A mains motor needs its ratings on its body: voltage, frequency, power, speed, wiring and capacitor. The body is a black painted steel can, Ø50. Its wall is straight from 2.5 to 36.5 mm above the rear edge, but on the shaft's side a notch 11 mm wide comes down to 35.6 mm. The leads come out on the side opposite the output shaft, through a rubber part 11.4 mm wide; the label goes on the shaft's side.

A service engineer should be able to read all of it without turning the motor. The can gets warm in use and is handled during installation. Nothing may stand out by more than 0.5 mm, as the motor slides into a close pocket. It goes on last, after the electrical test, at 300,000 a year.

What limits the size is the view, not the can. A label 52 mm long covers 52 / 25.05 rad = 119° of the wall, so all of it can be seen from one side, and it ends well short of the leads. It is 25 mm high, which leaves 8.1 mm of the straight wall below the notch to spare and makes placing it easy.

Silver polyester film with adhesive stands warmth and rubbing better than paper and follows the curve. At 0.1 mm thick it adds next to nothing to the diameter.

The blanks are cut on a steel-rule die and rolled onto the can. The corners are rounded to 2 mm, because a sharp corner on a curved wall is the first place to lift when the motor slides into its pocket.

The part in OpenSCAD (millimetres):

```openscad
// Label. Curved round the can's axis, z, with its middle on +x, the shaft's side.
// z = 0 is its lower edge, which goes 4.5 above the can's rear edge.

$fn = 360;

CAN_R = 25.0;
LABEL_W = 52.0;
LABEL_H = 25.0;
LABEL_T = 0.1;
LABEL_FILLET = 2.0;
LABEL_SWEEP = LABEL_W / (CAN_R + LABEL_T / 2) * 180 / PI;

eps = 0.01;

// Waste outside one rounded corner, along the radial edge on +x
module corner_cutter() {
    translate([CAN_R - 1, 0, 0])
        rotate([90, 0, 90])
            linear_extrude(height = LABEL_T + 2)
                difference() {
                    translate([-LABEL_FILLET, -eps])
                        square(LABEL_FILLET + eps);
                    translate([-LABEL_FILLET, LABEL_FILLET])
                        circle(r = LABEL_FILLET);
                }
}

module label() {
    difference() {
        rotate([0, 0, -LABEL_SWEEP / 2])
            rotate_extrude(angle = LABEL_SWEEP)
                translate([CAN_R, 0])
                    square([LABEL_T, LABEL_H]);

        for (side = [0, 1], top = [0, 1])
            translate([0, 0, top * LABEL_H])
                mirror([0, 0, top])
                    mirror([0, side, 0])
                        rotate([0, 0, LABEL_SWEEP / 2])
                            corner_cutter();
    }
}

label();
```
